A motor body for a camera gimbal, hung sideways from an arm; 1,000 a year. Datum: motor axis, z = 0 at the face towards the rotor, arm at 0°.

- Arm: starts 22.15 mm from the axis. Flat seat at z = 13.8, 18.6 wide, free to 30.9 from the axis; central groove 8.3 wide, 2 deep, the corners of its mouth rounded to 3.2 radius. M2.5 threads at x = 24.2, y = ±6.8. Three wire bundles, up to 1.5 mm thick and 4.2 mm wide side by side, come in over the seat, centred at z = 15.2.
- Stator: bore 20, z = -6 to -2.
- Flanged bearings, 15 outside, flanges 16.5 across and 0.8 thick at the outer ends: z = -8.3 to -4.3 (slides, then bonded) and 0.7 to 4.7 (pressed).
- Rotor pins, 2 mm, at radius 9.6, tips at z = -7.9, stop against this part at 0°.
- Board underside z = 6.2; M2 at radius 14, at 60°, 180°, 300°.
- Cover: 41.5 spigot, 0.8 deep; M1.6 at radius 19.4, same angles.
- Leads at radius 15.4, 271°.
- Load at the arm: 1.7 N m, bending or twisting.

The 1.7 N m at the arm governs this piece. It is turned from 6061-T6 for the sake of its bearing and stator seats, then milled round the stub.

The stub is 18.4 mm wide and 3.1 mm thick, and reaches 30.5 mm from the axis. A wire groove 2.5 mm deep leaves only 0.6 mm at its middle. A keel, 8.2 mm wide and 1.5 mm deep, puts metal back underneath; with 0.05 mm of play on each side it also squares the motor in the arm's groove. At the screw holes the section modulus is about 28 mm³, so bending gives 1,700 / 28 = 61 MPa, against a yield of about 275. Twisting is the harder case: counted as separate bars, what the groove and the holes leave has a torsion constant of about 36 mm⁴, and 1.7 N m puts about 97 MPa of shear in it, against a shear yield of about 160.

Behind the stub the drum's 1.2 mm wall is thickened, so the load spreads into the housing. The keel meets the drum with a 1 mm blend.

The hub has a 15.02 mm seat for the sliding bearing and 14.995 mm for the pressed one. Its 2.8 mm lug meets the rotor's pins.

The model, in build123d:

```python
"""Stator housing. The brief's z = 0 is z = 16.3 here; axis, angles and way up are the same."""

import math
from build123d import *

WALL = 1.2
DEEP_CORNER = 2.1
LEDGE = 0.1
LEAD_IN = 0.3
GLUE_PLAY = 0.04
CLEAR = {1.6: 1.8, 2: 2.2, 2.5: 2.7}
BLIND = {1.6: 4.4, 2: 6}  # depth of blind tapped holes
DRUM_D = 44
ROOM_D = DRUM_D - 2 * WALL
COVER_T = 2.2
COVER_SPIGOT = 3
COVER_SCREW_R = 19.4
STATOR_START = 16.3
STATOR_END = 33.2
STATOR_WEB = 17.4
HUB_D, HUB, HUB_TAIL_D, HUB_SHOULDER_D = 20, (9.1, 20.2), 17.2, 21.6
STOP_LUG_W, STOP_LUG_Z, STOP_LUG_BORE = 2.8, 7, 17
POST_ANGLES, POST_R, RIB_R, WALL_BOSS_R = (60, 180, 300), 14, 2.2, 19.2
LEAD_ANGLE, LEAD_R, LEAD_HOLE_D = 271, 15.4, 6
STUB_W, STUB_T, STUB_TIP, STUB_CORNER, STUB_GROOVE = 18.4, 3.1, 30.5, 2, (5.2, 2.5)
KEEL_W = 8.2
KEEL_H = 1.5
KEEL_BLEND = 1
KEEL_ROOT = 3.2
STUB_SCREW = (24.2, 6.8)
BRACE_D, BRACE_X = 39.2, 17.5  # inside of the thick wall behind the stub
STACK = (10.3, 14.3)
BEARING_W = 4
BEARING_FLANGE_T = 0.8
BEARING_SEAT_D = 14.995
FLOATING_SEAT_D, FLANGE_GAP = 15.02, 0.3  # the outer ring of the bearing at the rotor's end slides to where a wave spring between the two outer rings sets it, and is bonded there
BEARINGS = (HUB[0] - FLANGE_GAP - BEARING_FLANGE_T, HUB[1] + BEARING_FLANGE_T)
SEAT_STEP = BEARINGS[1] - BEARING_W
DRIVE_Z = 22.5


def polar(r, angle):
    return r * math.cos(math.radians(angle)), r * math.sin(math.radians(angle))


BASE = (Align.CENTER, Align.CENTER, Align.MIN)
CUT = Mode.SUBTRACT


def level(z):
    return Plane.XY.offset(z)


def around(r, angles):
    return [polar(r, a) for a in angles]


def section(*points):
    """A closed (radius, z) outline to revolve."""
    with BuildSketch(Plane.XZ) as outline:
        Polygon(*points, align=None)
    return outline.sketch


def rounds(d, z0, z1, at=((0, 0),), mode=Mode.ADD, on=Plane.XY):
    """Bosses or plain holes between two heights of a plane."""
    with Locations(*[on.location * Pos(x, y, min(z0, z1)) for x, y in at]):
        Cylinder(d / 2, abs(z1 - z0), align=BASE, mode=mode)


def raise_up(sketch, on, amount, mode=Mode.ADD):
    extrude(on * sketch, amount, dir=on.z_dir, mode=mode)


def span(xs, ys, r=0):
    with BuildSketch() as plan:
        with Locations((sum(xs) / 2, sum(ys) / 2)):
            Rectangle(abs(xs[1] - xs[0]), abs(ys[1] - ys[0]))
        if r:
            fillet(plan.vertices(), r)
    return plan.sketch


def disc(d, at=(0, 0)):
    with BuildSketch() as plan:
        with Locations(at):
            Circle(d / 2)
    return plan.sketch


def lobe(at, r, toward, length=12):
    """A boss with a round end at its screw, which runs into the wall."""
    with BuildSketch() as plan:
        with Locations(Pos(*at) * Rot(Z=toward) * Pos(length / 2, 0)):
            SlotCenterToCenter(length, 2 * r)
    return plan.sketch


def wall_lobes(radius, angles, r):
    return [lobe(polar(radius, a), r, a) for a in angles]


def sector(d0, d1, start, end):
    with BuildSketch() as plan:
        Circle(d1 / 2)
        Circle(d0 / 2, mode=CUT)
        Polygon((0, 0), polar(d1, start), polar(d1, (start + end) / 2), polar(d1, end), align=None, mode=Mode.INTERSECT)
    return plan.sketch


def lead_in(d, z, way, size=LEAD_IN):
    """Chamfers the mouth of a bore on the z axis; the bore goes on toward way."""
    revolve(section((0, z), (d / 2 + size, z), (d / 2, z + way * size), (0, z + way * size)), Axis.Z, mode=CUT)


def tongue(width, end, blend, corner=0, d=DRUM_D):
    """A drum with a tongue that blends into it."""
    with BuildSketch() as plan:
        Circle(d / 2)
        add(span((0, end), (-width / 2, width / 2), corner))
        fillet([v for v in plan.vertices() if 0 < v.X < d / 2], blend)
    return plan.sketch


STUB_SCREWS = [(STUB_SCREW[0], side * STUB_SCREW[1]) for side in (1, -1)]
HUB_SEAT_D = HUB_D - GLUE_PLAY
HUB_OUTSIDE = [(HUB_SEAT_D / 2 - LEAD_IN, STOP_LUG_Z), (HUB_SEAT_D / 2, STOP_LUG_Z + LEAD_IN), (HUB_SEAT_D / 2, STACK[1]), (HUB_SHOULDER_D / 2, STACK[1]),
               (HUB_SHOULDER_D / 2, STATOR_START), (DRUM_D / 2, STATOR_START)]
STATOR_BOSS_Z = STATOR_END - (COVER_SPIGOT - COVER_T)


def brace(play=0):
    return sector(BRACE_D - 2 * play, DRUM_D + 2, -POST_ANGLES[0], POST_ANGLES[0]) + span((BRACE_X - play, DRUM_D), (-DRUM_D / 3, DRUM_D / 3))


def ribs(radius, braces):
    """Three bosses that stand out from the housing's wall as far as a screw circle."""
    with BuildSketch() as plan:
        Circle(DRUM_D / 2 - WALL / 2)
        with BuildSketch(mode=CUT):
            Circle(ROOM_D / 2 + 0.02)
            for boss in wall_lobes(radius, POST_ANGLES, RIB_R) + braces:
                add(boss, mode=CUT)
            offset(amount=-DEEP_CORNER)
            offset(amount=DEEP_CORNER)
    return plan.sketch


def housing(top, boss_top, lug_angle, braces):
    """The still half of a motor: bearing hub with its stop lug, and the room for the drive board."""
    with BuildPart() as part:
        revolve(section((BEARING_SEAT_D / 2, HUB[0]), (STOP_LUG_BORE / 2, HUB[0]), (STOP_LUG_BORE / 2, STOP_LUG_Z), *HUB_OUTSIDE, (DRUM_D / 2, top), (BEARING_SEAT_D / 2, top)), Axis.Z)
        raise_up(disc(2 * HUB_D) - Rot(Z=lug_angle) * span((0, HUB_D), (-STOP_LUG_W / 2, STOP_LUG_W / 2)), level(STOP_LUG_Z), HUB[0] - STOP_LUG_Z, CUT)
        rounds(ROOM_D, HUB[1], top, mode=CUT)
        raise_up(disc(ROOM_D) - disc(HUB_TAIL_D), level(STATOR_WEB), HUB[1] - STATOR_WEB, CUT)
        raise_up(ribs(POST_R, braces), level(STATOR_WEB), DRIVE_Z - STATOR_WEB)
        raise_up(ribs(WALL_BOSS_R, braces), level(DRIVE_Z), boss_top - DRIVE_Z)
        rounds(FLOATING_SEAT_D, HUB[0], SEAT_STEP, mode=CUT)
        lead_in(FLOATING_SEAT_D, HUB[0], 1)
        lead_in(BEARING_SEAT_D, HUB[1], -1)
        rounds(LEAD_HOLE_D, STATOR_START, STATOR_WEB, [polar(LEAD_R, LEAD_ANGLE)], CUT)
        rounds(2, STATOR_START, DRIVE_Z, around(POST_R, POST_ANGLES), CUT)
    return part.part


def stub_plan():
    return tongue(STUB_W, STUB_TIP, DEEP_CORNER, STUB_CORNER)


def keel_plan():
    return tongue(KEEL_W, STUB_TIP, KEEL_ROOT, d=DRUM_D - LEDGE)


STUB_Z = STATOR_END - STUB_T
KEEL_Z = STUB_Z - KEEL_H


def keel():
    inside, outside = DRUM_D / 2 - WALL / 2, DRUM_D / 2
    with BuildPart() as rib:
        with BuildSketch(Plane.XZ) as profile:
            Polygon((inside, KEEL_Z - 2), (outside, KEEL_Z - 2), (outside, KEEL_Z), (DRUM_D, KEEL_Z), (DRUM_D, STUB_Z), (inside, STUB_Z), align=None)
            fillet(profile.vertices().sort_by_distance((outside, KEEL_Z, 0))[0], KEEL_BLEND)
        revolve(axis=Axis.Z)
        raise_up(keel_plan(), level(HUB[1]), STATOR_END, Mode.INTERSECT)
    return rib.part


with BuildPart() as part:
    add(housing(STATOR_END, STATOR_BOSS_Z, 0, [brace()]))
    raise_up(stub_plan() - disc(DRUM_D - WALL), level(STATOR_END - STUB_T), STUB_T)
    add(keel())
    raise_up(span((DRUM_D / 3, DRUM_D), (-STUB_GROOVE[0] / 2, STUB_GROOVE[0] / 2)), level(STATOR_END), -STUB_GROOVE[1], CUT)
    rounds(CLEAR[2.5], STUB_Z, STATOR_END, STUB_SCREWS, CUT)
    rounds(1.6, STATOR_BOSS_Z - BLIND[1.6], STATOR_BOSS_Z, around(COVER_SCREW_R, POST_ANGLES), CUT)

result = part.part
```
